Please draw the end support for a coil spring that pushes a small castor's rocker down. Each machine has two springs with a support at both ends, so 800 a year of one piece that fits all four places.

The spring is 4.5 mm wire, 30 mm outside, and 100 mm long as fitted. It works between the edges of two 8 mm steel plates that face each other 112 mm apart. The spring's axis is 3 mm from the middle of the fixed plate and 12 mm from the middle of the moving one. The moving plate tilts by up to 7 degrees. Force runs from 400 to 750 N.

A wheel turns beside it. Its tyre is 19 mm from the spring's axis, and its hub cover, which the moving support passes as it rises, is 18 mm from it: stay within 18 mm on that side. Water and grit reach everything here.

112 mm between the plates less 100 mm of spring leaves 12 mm, so each support gets a 6 mm flange. At 32 mm diameter it carries the whole 30 mm coil and stays 3 mm clear of the tyre and 2 mm clear of the hub cover.

A 20 mm spigot enters the spring's 21 mm bore. It is 10 mm high, and its last 2 mm taper to 17 mm, so that the coil finds it and doesn't catch when the plate tilts.

The off-centre plate is the worst case. The spring's axis lies 8 mm outside that plate's face, so 750 N bends the flange with 6 N m. Across its 27.7 mm chord, 6 mm thick, that is 36 MPa.

The shape is round throughout, so it is turned and parted from bar in one chucking. S235 welds to the plate edges, and it is coated with them.

The model, in CadQuery:

```python
"""Spring seat."""

import cadquery as cq

SEAT_STEPS = [(32, -6), (32, 0), (20, 0), (20, 8), (17, 10)]


def turned(steps):
    """Half section about z through (diameter, z) points."""
    return cq.Workplane("XZ").polyline([(d / 2, z) for d, z in steps]).close()


inside = [(0, SEAT_STEPS[-1][1]), (0, SEAT_STEPS[0][1])]

result = turned(SEAT_STEPS + inside).revolve(360, (0, 0), (0, 1))
```
